An animatronic mouth shows a full upper row of white teeth to an audience. The row is glued into a red gum; heights count from the jaw's hinge axis.

- The gum has a groove 1.9 mm wide with its ceiling at 20.5. The groove's outer face is half an ellipse, 27 to each side and 43.5 deep, centred 14.5 ahead of the axis, and runs on straight behind that. Its inner wall ends at 16; below that the gum is hollow, which leaves room for the backs of the teeth.
- The gum's outer face lies 1.5 outside the groove. Its rim slopes from 10 in front to 5.5 at the hinge, and will be cut to fit round the teeth.
- The lower row's edges reach 4.2 when the mouth is shut, and the two must not touch.
- If the jaw jams on something, it presses up on the front teeth with about 6 N.
- The visible faces must be free of marks.

One row is to be made.

Fourteen loose teeth would each need placing and gluing, so the row is one piece: the teeth stand on a common band. The band is 1.5 mm thick, which leaves 0.2 mm for glue at each side of the groove. It reaches up to the groove's ceiling, so a bite pushes it onto the gum and not out of the glue.

The biting edges lie at 4.5, 0.3 mm above the lower row. The band stops 2.5 mm higher, out of sight behind the crowns.

The teeth differ as real ones do. From the middle outward they are 9.2, 7.8, 7.6, 7.2, 8, 10.5 and 11 mm wide, and their height falls from 11 to 6. Each is lofted through ovals from edge to root; the last two are pinched between two cusps. The faces stand up to 0.4 mm proud of the gum, so each tooth catches the light.

White resin is printed with the row standing on its band, so no support touches a crown.

CAD program (build123d, mm):

```python
"""Upper teeth."""

import math
from build123d import *

WALL_H = 60
HINGE_Z = 38
ARCH_HALF, ARCH_Y = 28.5, -14.5  # half the width, and where the sides turn into the ellipse
GUM_WALL = 1.5
GUM_REAR = 8.5
ROW_BAND, ROW_PLAY, ROW_BAND_SHORT = 1.5, 0.2, 2.5  # the band that joins a row's teeth inside the gum
TOOTH_FULLNESS, TOOTH_CROWD, TOOTH_ROOT_T, MOLAR_W, MOLAR_WAIST = 2.8, 1.03, 2.5, 10, 0.75
UPPER = dict(depth=45, back=WALL_H - HINGE_Z, bite=4.5, rim=(10, 5.5), edge=1.5,
             teeth=[(9.2, 4, 11), (7.8, 4, 9.5), (7.6, 4.5, 9), (7.2, 5.5, 9), (8, 6, 8.5), (10.5, 7, 7.5), (11, 7, 6)])


def arch(jaw, inset=0.0, rear=GUM_REAR, corner=0):
    """The gum's plan, inset from its outside: half an ellipse with straight sides."""
    with BuildSketch() as plan:
        with BuildLine():
            front = EllipticalCenterArc((0, ARCH_Y), ARCH_HALF - inset, jaw["depth"] - inset, start_angle=180, arc_size=180)
            Polyline(front @ 1, (ARCH_HALF - inset, rear), (inset - ARCH_HALF, rear), front @ 0)
        make_face()
        if corner:
            fillet(plan.vertices().group_by(Axis.Y)[-1], corner)
    return plan.sketch


def rootward(jaw):
    return math.copysign(1, jaw["back"])


def rim_height(jaw, y):
    front, hinge = jaw["rim"]
    return hinge + (front - hinge) * y / (ARCH_Y - jaw["depth"])


def tooth_places(jaw):
    """For each tooth of the right side: its plane at the bite (x along the row, y inward, z up), and its rows from the edge to the root."""
    with BuildLine() as line:
        front = EllipticalCenterArc((0, ARCH_Y), ARCH_HALF, jaw["depth"], start_angle=270, arc_size=90)
        Line(front @ 1, (ARCH_HALF, GUM_REAR))
    path, along, places = line.wire(), 0, []
    for wide, thick, high in jaw["teeth"]:
        at = (along + wide / 2) / path.length
        along += wide
        crown = abs(rim_height(jaw, (path @ at).Y) - jaw["bite"])
        root, edge = high - crown, 0.55 if thick > 5 else 0.3
        # height, width, thickness, and how far the face stands proud of the gum
        rows = [(0, 0.55 * wide, edge * thick, -1), (0.07 * high, 0.84 * wide, (edge + 0.3) * thick, -0.3), (0.22 * high, TOOTH_CROWD * wide, thick, 0.2),
                (max(crown - 0.5, 0.42 * high), TOOTH_CROWD * wide, thick, 0.4), (high - 0.5 * root, 0.82 * wide, (thick + TOOTH_ROOT_T) / 2, 0.35),
                (high - 0.15 * root, 0.52 * wide, TOOTH_ROOT_T, 0.2), (high, 0.2 * wide, TOOTH_ROOT_T, 0)]
        places.append((Plane(path @ at + Vector(0, 0, jaw["bite"]), x_dir=path % at, z_dir=(0, 0, 1)), rows))
    return places


def tooth(plane, rows, way):
    """Lofted through full ovals from its edge to its root; a molar's oval is pinched between its two cusps."""
    power, waist = 2 / TOOTH_FULLNESS, MOLAR_WAIST if rows[2][1] > MOLAR_W else 1
    turns = [math.pi * k / 8 for k in range(16)]
    oval = [[math.copysign(abs(round(c, 6)) ** power, c) for c in (math.cos(a), math.sin(a))] for a in turns]
    with BuildPart() as crown:
        for k, (high, wide, thick, proud) in enumerate(rows):
            pinched = [(u, v * waist if u == 0 and k < 4 else v) for u, v in oval]
            with BuildSketch(plane.offset(way * high)):
                with BuildLine():
                    Spline(*[(u * wide / 2, (v + 1) * thick / 2 - proud) for u, v in pinched], periodic=True)
                make_face()
        loft()
    return crown.part


jaw = UPPER

way = rootward(jaw)
floor = jaw["back"] - way * GUM_WALL
right = [tooth(plane, rows, way) for plane, rows in tooth_places(jaw)]
with BuildPart() as row:
    with BuildSketch(Plane.XY.offset(floor)):
        add(arch(jaw, GUM_WALL + ROW_PLAY, ARCH_Y + 1))
        add(arch(jaw, GUM_WALL + ROW_PLAY + ROW_BAND), mode=Mode.SUBTRACT)
    extrude(amount=jaw["bite"] + way * ROW_BAND_SHORT - floor, dir=(0, 0, 1))
    for one in right:
        add(one)
        mirror(one, about=Plane.YZ)

result = row.part
```
